Light from LEDs has to leave the nose of a pool cleaner through this clear front half, within 1 mm of the skin's face and tight at 5 m depth. Its copolyester back plate lies at x = 0, forward positive; y and z start at the light's middle. A ridge on the plate, 93.8 × 22.8 mm and 1.5 mm high, locates the piece, and the joint must be watertight. The LED board, 88 × 18 mm, ends at x = 6.1 mm. Screw heads on the plate leave y = ±54 mm free, and −15 mm downward. In the middle, the front panel's inner face is at x = 17.9 mm and its curved outer face at 20.4 mm. Its opening is 72.6 mm wide at its foot, z = −5.9, and 80.8 mm at z = 8, just under the top panel's edge. 40,000 a year.

It is one hollow moulding: a box over the board, and a lens that stands forward from it through the panel's opening. Clear copolyester is tough, and the same material as the back plate, so the two can be welded. Cavity and core are polished.

The box is 98 × 27 mm and 12.5 mm deep. It slips over the ridge with 0.1 mm of room all round, clears the screw heads and ends behind the panel. The lens follows the opening's slanted sides, and its face is curved like the panel's and stands about 0.5 mm proud of it.

The walls are 2 mm throughout, the lens included, so that no thick part sinks or distorts the light. At 5 m, the box's front taken as a flat strip 23 mm wide sees 0.049 × 23² / (2 × 2²) = 3 MPa. Inside corners have a radius of 1 mm. The rear is fully open, and all walls taper forward for the mould.

The weld to the back plate is ultrasonic. A flat rear edge would give it no ridge to melt, and the joint couldn't be relied on to be watertight. So the box's rear edge has a ridge all round, in the middle of the wall: 0.5 mm high, with a 60° tip. It is drawn as moulded, and reaches back to x = −0.5 mm. In the weld it melts to a film less than 0.1 mm thick, so the box still seats on the plate and the lens keeps its place.

CAD program (build123d, mm):

```python
"""Light case, in the robot's coordinates: the brief's x = 0 lies at x = 378.5 here, and its z = 0 at z = 190."""

import functools
import math
from build123d import *

def tan(degrees):
    return math.tan(math.radians(degrees))


WALL, DRAFT, RIB_DRAFT = 2.5, 1, 0.6
WING_FOOT = 124
PANEL_Y = 127
NOSE_FOOT, NOSE_HEAD, NOSE_SEAM = [(405, 0, 500), (399, 100, 40), (387, PANEL_Y, 6)], [(401, 0, 500), (393, 88, 70), (374, PANEL_Y, 6)], 199
LENS = (80, 14)
LIGHT_Z = 190
LIGHT_BACK = 376
LIGHT_WALL = 2
LIGHT_CASE = (98, 27, 12.5)
WELD_RIDGE = 0.5  # its height behind the box's rear edge


def box(x0, x1, y0, y1, r=0):
    """The corners of a rectangle, rounded by r."""
    return [(x0, y0, r), (x1, y0, r), (x1, y1, r), (x0, y1, r)]


def centred(x, y, length, width, r=0):
    return box(x - length / 2, x + length / 2, y - width / 2, y + width / 2, r)


def twin(half):
    """An outline from its half at positive second coordinates; corners on the middle line stand once."""
    return [*half, *((x, -y, *r) for x, y, *r in reversed(half) if y)]


def across(half):
    """An outline from its half at positive first coordinates."""
    return [*half, *((-x, y, *r) for x, y, *r in reversed(half) if x)]


def rounded(corners, z=0, grow=0):
    """Corners (x, y[, radius]) moved outward by grow, at height z: for each, a point, or an arc's start, middle, end and centre."""
    points = [Vector(c[0], c[1], z) for c in corners]
    turn = math.copysign(1, sum(a.X * b.Y - a.Y * b.X for a, b in zip(points, points[1:] + points[:1])))
    marks = []
    for k, (p, corner) in enumerate(zip(points, corners)):
        u, v = (p - points[k - 1]).normalized(), (points[(k + 1) % len(points)] - p).normalized()
        m, n = (Vector(w.Y, -w.X) * turn for w in (u, v))
        mitre, convex = (m + n) / (1 + m.dot(n)), math.copysign(1, u.cross(v).Z * turn)
        p = p + mitre * grow
        if len(corner) < 3 or not corner[2]:
            marks.append([p])
            continue
        r = max(corner[2] + convex * grow, 0.3) * convex
        centre = p - mitre * r
        marks.append([centre + m * r, centre + mitre.normalized() * r, centre + n * r, centre])
    return marks


def outline(corners, z=0, grow=0, move=lambda p: p):
    marks = [[move(p) for p in mark[:3]] for mark in rounded(corners, z, grow)]
    edges = []
    for a, b in zip(marks, marks[1:] + marks[:1]):
        edges += [Edge.make_three_point_arc(*a)] if len(a) > 1 else []
        edges.append(Edge.make_line(a[-1], b[0]))
    return Wire(edges)


def between(low, z0, high, z1, grow0=0, grow1=0, at=Plane.XY):
    """The solid between two outlines with like corners: planes, cones and ruled faces."""
    lows, highs = rounded(low, z0, grow0), rounded(high, z1, grow1)
    faces = [Face(outline(low, z0, grow0)), Face(outline(high, z1, grow1))]
    for a, b, c, d in zip(lows, highs, lows[1:] + lows[:1], highs[1:] + highs[:1]):
        if len(a) > 1 and math.hypot(a[3].X - b[3].X, a[3].Y - b[3].Y) < 1e-7:
            u, v = a[0] - a[3], a[1] - a[3]
            faces.append(Face.revolve(Edge.make_line(a[0], b[0]), 2 * u.get_angle(v), Axis(a[3], (0, 0, u.cross(v).Z))))
        elif len(a) > 1:
            faces.append(Face.make_surface_from_curves(*(Edge.make_three_point_arc(*m[:3]) for m in (a, b))))
        p, q, r, s = a[:3][-1], c[0], d[0], b[:3][-1]
        flat = abs((q - p).normalized().cross((r - s).normalized()).Z) < 1e-9
        faces.append(Face(Wire.make_polygon([p, q, r, s])) if flat else Face.make_surface_from_curves(Edge.make_line(p, q), Edge.make_line(s, r)))
    return Solid(Shell(faces)).transform_shape(at.reverse_transform)


def prism(corners, z0, z1, draft=DRAFT, grow=0, at=Plane.XY):
    """An outline raised from z0 to z1; it shrinks on the way by its draft."""
    return between(corners, z0, corners, z1, grow, grow - abs(z1 - z0) * tan(draft), at)


def along_x(corners, x0, x1, draft=DRAFT, grow=0):
    """The same for an outline of (y, z)."""
    return prism(corners, x0, x1, draft, grow, Plane.YZ)


def whole(shapes):
    """The result of a boolean as one shape."""
    solids = shapes.solids()
    return solids[0] if len(solids) == 1 else Compound(list(solids))


def common(first, *others):
    for other in others:
        first = whole(first & other)
    return first


def inside_corners(part, where=lambda p: True):
    """The edges at which two faces form a sharp inside corner, and whose middle lies there."""
    sides = {}
    for face in part.faces():
        for edge in face.edges():
            sides.setdefault(edge, []).append(face)
    sharp = lambda edge, faces: (n := [f.normal_at(edge @ 0.5) for f in faces])[0].cross(n[1]).dot(edge % 0.5) < -0.5
    return [edge for edge, faces in sides.items() if len(faces) == 2 and where(edge @ 0.5) and sharp(edge, faces)]


def nose_plan(front, rear=250, wider=0):
    return twin([*front[:-1], (front[-1][0], front[-1][1] + wider, front[-1][2]), (rear, front[-1][1] + wider)])


@functools.cache
def nose_form(inset, low=WING_FOOT, high=NOSE_SEAM - 0.3):
    """The front panel's face, drawn on from low to high."""
    plan = lambda z: nose_plan([tuple(a + (b - a) * (z - WING_FOOT) / (NOSE_SEAM - WING_FOOT) for a, b in zip(foot, head))
                                for foot, head in zip(NOSE_FOOT, NOSE_HEAD)])
    return between(plan(low), low, plan(high), high, -inset, -inset - (high - low) * tan(RIB_DRAFT))


def lens_outline():
    return across([(LENS[0] / 2 - 4, LIGHT_Z - LENS[1] / 2 + 1.5, 5), (LENS[0] / 2, LIGHT_Z + LENS[1] / 2 + 1)])


LIGHT_FRONT = LIGHT_BACK + WALL


def light_room(x0, x1, inset):
    return along_x(centred(0, LIGHT_Z, LIGHT_CASE[0], LIGHT_CASE[1], 5), x0, x1, DRAFT, -inset)


def light_form(inset):
    lens = common(along_x(lens_outline(), LIGHT_FRONT + 2, 410, DRAFT, 0.45 - inset), nose_form(inset, 170, 210))
    return whole(light_room(LIGHT_FRONT - inset, LIGHT_FRONT + LIGHT_CASE[2] - inset, inset).fuse(lens))


def weld_ridge():
    """It runs round the rear edge, in the middle of the wall, and melts in the weld. Its tip has 60 degrees, and is 0.04 wide."""
    plan, tip, middle = centred(0, LIGHT_Z, LIGHT_CASE[0], LIGHT_CASE[1], 5), LIGHT_FRONT - WELD_RIDGE, LIGHT_WALL / 2
    outer = along_x(plan, tip, LIGHT_FRONT + 0.3, -30, 0.02 - middle)
    inner = along_x(plan, tip - 0.1, LIGHT_FRONT + 0.4, 30, 0.1 * tan(30) - 0.02 - middle)
    return whole(outer - inner)


with BuildPart() as case:
    add(light_form(0))
    add(light_form(LIGHT_WALL), mode=Mode.SUBTRACT)
    fillet(inside_corners(case.part), LIGHT_WALL / 2)
    add(weld_ridge())  # after the fillets, so that its foot stays sharp

result = case.part
```
